- Reinforces the 5 mm side wall of a tracked carrier's steel hull, from inside, where the suspension is attached. 60 a year.
- Datum: top of the floor plate, midway between the two arm pivots; x forward, z up.
- Pivot bosses, 76 mm across, pass through wall and reinforcement at x ±75, z 71. Each is held by six M10 screws on a 48 mm radius, the first at 30° from x.
- A track roller's housing outside is held by four M8 screws on a 34 mm radius round x 0, z 145.5, the first on x.
- The bogie spring's seat has a 56 × 15 mm tongue that passes through, centred at x 185, z 92.
- A 40 mm square tube at x 0, z 145.5 ties left to right. Cross frames 44 mm high stand on the floor at x ±140.
- Loads: 2,250 N m of bending from the bosses in a hard laden stop; about 7 kN up from the spring, 29 mm outside the hull.

The 5 mm wall alone would flex under the bosses' bending, so the plate is 12 mm thick: by itself it is (12/5)³, about 14 times, as stiff as the wall. S355 suits a welded part with this load.

It is a flat laser-cut blank. The outline covers both bosses, the roller's screws and the spring seat, reaches down to the floor and slopes off at the upper corners. It spans the cross frames too, so bending can pass on into frames and tie tube.

The boss holes are 76.4 mm and the tongue's slot is 56.4 × 15.4 mm, so 0.2 mm all round lets wall and plate be lined up in the welding jig. Screw holes are 11 mm for M10 and 9 mm for M8. No hole is a fit, because nothing is machined after welding.

The part in CadQuery (millimetres):

```python
"""Pivot doubler. With the tie and the floor frames it takes the bosses' bending, 2250 N m in a laden stop, and that of the spring's seat off the side plate.
Drawn flat: x forward, y up, thickness along z. The top of the floor plate, the brief's datum, lies at y = 134."""

import math
import cadquery as cq

CLEAR = {3: 3.4, 4: 4.5, 5: 5.5, 6: 6.6, 8: 9, 10: 11, 12: 13.5, 16: 17.5, 20: 22}  # ISO 273, medium
TREAD = 38
IDLER_R = 85
ROAD_R = 55
REAR_IDLER = (-594, TREAD + IDLER_R)
SPROCKET = (635, 340)
SPROCKET_R = 127.5
TOP_RUN = math.atan2(SPROCKET[1] - REAR_IDLER[1], SPROCKET[0] - REAR_IDLER[0]) + math.asin((SPROCKET_R - IDLER_R) / math.dist(SPROCKET, REAR_IDLER))
CARRIER = (0, REAR_IDLER[1] - REAR_IDLER[0] * math.tan(TOP_RUN) + (IDLER_R - ROAD_R) / math.cos(TOP_RUN))
CARRIER_BOLT_R = 34
BELLY_T = 4
FLOOR_Z = 130
DOUBLER = [(230, FLOOR_Z + BELLY_T, 6), (230, 246, 10), (150, 246, 20), (60, 330, 10), (-60, 330, 10), (-150, 250, 10), (-150, FLOOR_Z + BELLY_T, 6)]
DOUBLER_T = 12
PIVOT_X = 75
PIVOT_Z = 205
BOSS_D = 76
BOSS_BOLT_R = 48
BLOCK_SPRING = (40, 13.5, 100, 92.5)
SPRING_X = 185
SPRING_Z = 126
SEAT_Z = SPRING_Z + BLOCK_SPRING[3]
SEAT_WIDE = 56
SEAT_T = 15


def outline(corners, thickness):
    """A polygonal plate. The third number on a corner rounds it."""
    shape = cq.Workplane("XY").polyline([c[:2] for c in corners]).close().extrude(thickness)
    for x, y, size in corners:
        shape = shape.edges(cq.selectors.NearestToPointSelector((x, y, thickness / 2))).fillet(size)
    return shape


def around(centre, radius, angle):
    return centre[0] + radius * math.cos(angle), centre[1] + radius * math.sin(angle)


def circle_of(centre, radius, count, start=0):
    return [around(centre, radius, math.radians(start + 360 * k / count)) for k in range(count)]


def boss_bolts(centre):
    return circle_of(centre, BOSS_BOLT_R, 6, 30)


def running_gear_holes(depth):
    """For the pivot bosses, the carrier roller and the spring's seat, through side plate and doubler."""
    pivots = [(-PIVOT_X, PIVOT_Z), (PIVOT_X, PIVOT_Z)]
    return (
        cq.Workplane("XY")
        .pushPoints(pivots)
        .circle(BOSS_D / 2 + 0.2)
        .pushPoints([bolt for pivot in pivots for bolt in boss_bolts(pivot)])
        .circle(CLEAR[10] / 2)
        .pushPoints(circle_of(CARRIER, CARRIER_BOLT_R, 4))
        .circle(CLEAR[8] / 2)
        .pushPoints([(SPRING_X, SEAT_Z + SEAT_T / 2)])
        .rect(SEAT_WIDE + 0.4, SEAT_T + 0.4)
        .extrude(depth)
    )


plate = outline(DOUBLER, DOUBLER_T).cut(running_gear_holes(DOUBLER_T))

result = plate
```
